This beam is the hip half of a small positioning bar. Distances run from its outer end face, along its axis.

- Two 4 mm h6 guide shafts leave the end face, parallel to the axis, 13.5 mm above and below it.
- An M4 lead screw on the axis reaches 1.5 mm inside the end face.
- A vertical 4 mm upright crosses at 29 mm and must be removable.
- A flanged nut sits upright at 64 mm: body 6.03 x 4.5 mm, flange 7.5 x 1.5 mm, flush on top. Thrust is up to 300 N either way.
- A joining plate lies on the front, 6.25 mm from the axis: M2.5 screws at 13.5, 43 and 64 mm, 2 mm dowels at 10 and 25 mm.
- Marker wires need vertical 6.5 mm windows at 13.5 and 43 mm.
- A block with a 28 mm high slot travels 20 mm over the beam, which stops it both ways; its web starts at 76 mm, and its rails above and below the slot reach out to 9 mm, their corners rounded to 1 mm.
- Bending: 9 N·m in either plane.
- Wiped down; 20 a year.

The slot leaves 8 mm of height, so the beam is 8 mm high and 12.5 mm deep, and it ends at 72.5 mm, short of the web. The weakest section is at the nut, where 6.5 mm of width remains, and 4.3 mm beside the flange: 9,000/57 = 160 MPa. 6061-T6 yields at about 240 MPa, mills quickly and anodises for wiping.

A 36 mm high end block, 6.5 mm thick, holds the guide shafts in 3.97 mm press bores. Its inside corners have the cutter's 3 mm radius, which runs out at 9.5 mm, within the rounding of the rails' corners. A 4.5 mm hole, 4 mm deep, clears the lead screw's tip.

The nut's bore is 5.99 mm, 0.04 mm tight, because thrust also pulls the flange away from its seat. An 8.2 mm recess, 1.5 mm deep, sets the flange flush. The upright slips into 4.03 mm and is locked by an M3 set screw from behind. The joining plate's threads have 3 mm of wall in front of each window, so short screws must be used.

The part in CadQuery (millimetres):

```python
"""Hip beam; x runs along its axis, with the outer end face at x = -76. The front faces -y, and z is up."""

import cadquery as cq

LEAD_IN = 0.3  # chamfer on bores and shaft ends
PLAY = 0.03  # running and slip fits
TIGHT = 0.03  # press fits
PIN_TIGHT = 0.02  # press fits of 2 mm pins
POINT = 0.3  # height of a drill's point, in diameters
BAR_END, WIDTH, BEAM_H = 76, 12.5, 8
END_T, END_H = 6.5, 36  # end blocks
ROOT_R = 3  # cutter's radius in the inside corners of beams and guide block
HIP_BEAM_TIP = -3.5
GUIDE_D, GUIDE_Z = 4, 13.5
UPRIGHT_X = 47
LIFT_X = -12  # the flanged nut
WINDOW_X, WINDOW_D = (-62.5, -33), 6.5  # windows for marker wires, through beams and rails
END_HOLE_D, END_HOLE_L = 4.5, 4  # takes the tip of the lead screw
PLATE_SCREW_X = (*WINDOW_X, LIFT_X)
DOWEL_X, DOWEL_D, DOWEL_L, DOWEL_OUT = (-66, -51), 2, 4, 1.5  # each pair keeps its beam's upright square within 2 mrad
DOWEL_ROOM = 0.7  # beyond each end of a dowel
BUSH_D = 6
FLANGE_L = 1.5
NUT_SEAT_D = 8.2
LIFT_NUT_BORE = BUSH_D - 0.01  # the hip beam is aluminium, and grips its drive nut with a tighter fit

BEAM_DOWEL_L = DOWEL_L - DOWEL_OUT + DOWEL_ROOM

tip = HIP_BEAM_TIP
outer, inner = -BAR_END, -(BAR_END - END_T)

end = cq.Workplane("ZY", origin=(outer, 0, 0))
top = cq.Workplane("XY", origin=(0, 0, BEAM_H / 2))
nut_seat = cq.Workplane("XY", origin=(LIFT_X, 0, BEAM_H / 2 - FLANGE_L))
front = cq.Workplane("XZ", origin=(0, -WIDTH / 2, 0))
back = cq.Workplane("ZX", origin=(-UPRIGHT_X, WIDTH / 2, 0))

beam = (
    cq.Workplane("XZ")
    .polyline([
        (tip, BEAM_H / 2), (inner, BEAM_H / 2), (inner, END_H / 2), (outer, END_H / 2),
        (outer, -END_H / 2), (inner, -END_H / 2), (inner, -BEAM_H / 2), (tip, -BEAM_H / 2),
    ])
    .close()
    .extrude(WIDTH / 2, both=True)
    .edges("|Y")
    .edges(cq.selectors.BoxSelector((inner - 1, -1, -BEAM_H / 2 - 1), (inner + 1, 1, BEAM_H / 2 + 1)))
    .fillet(ROOT_R)
)

# lead screw's end hole, with the drill's point
end_hole = (
    cq.Workplane("XZ")
    .polyline([
        (outer, 0),
        (outer, END_HOLE_D / 2),
        (outer + END_HOLE_L, END_HOLE_D / 2),
        (outer + END_HOLE_L + POINT * END_HOLE_D, 0),
    ])
    .close()
    .revolve(360, (0, 0, 0), (1, 0, 0))
)

result = (
    beam.cut(end_hole)
    # guide rods
    .copyWorkplane(end)
    .pushPoints([(GUIDE_Z, 0), (-GUIDE_Z, 0)])
    .cskHole(GUIDE_D - TIGHT, GUIDE_D - TIGHT + 2 * LEAD_IN, 90, END_T)
    # windows
    .copyWorkplane(top)
    .pushPoints([(x, 0) for x in WINDOW_X])
    .cskHole(WINDOW_D, WINDOW_D + 2 * LEAD_IN, 90, BEAM_H)
    # upright and its set screw
    .copyWorkplane(top)
    .pushPoints([(-UPRIGHT_X, 0)])
    .cskHole(GUIDE_D + PLAY, GUIDE_D + PLAY + 2 * LEAD_IN, 90, BEAM_H)
    .copyWorkplane(back)
    .hole(3, WIDTH / 2)
    # drive nut
    .copyWorkplane(top)
    .pushPoints([(LIFT_X, 0)])
    .hole(NUT_SEAT_D, FLANGE_L)
    .copyWorkplane(nut_seat)
    .cskHole(LIFT_NUT_BORE, LIFT_NUT_BORE + 2 * LEAD_IN, 90, BEAM_H - FLANGE_L)
    # plate screws and dowels
    .copyWorkplane(front)
    .pushPoints([(x, 0) for x in PLATE_SCREW_X])
    .hole(2.5, WIDTH / 2)
    .copyWorkplane(front)
    .pushPoints([(x, 0) for x in DOWEL_X])
    .hole(DOWEL_D - PIN_TIGHT, BEAM_DOWEL_L)
)
```
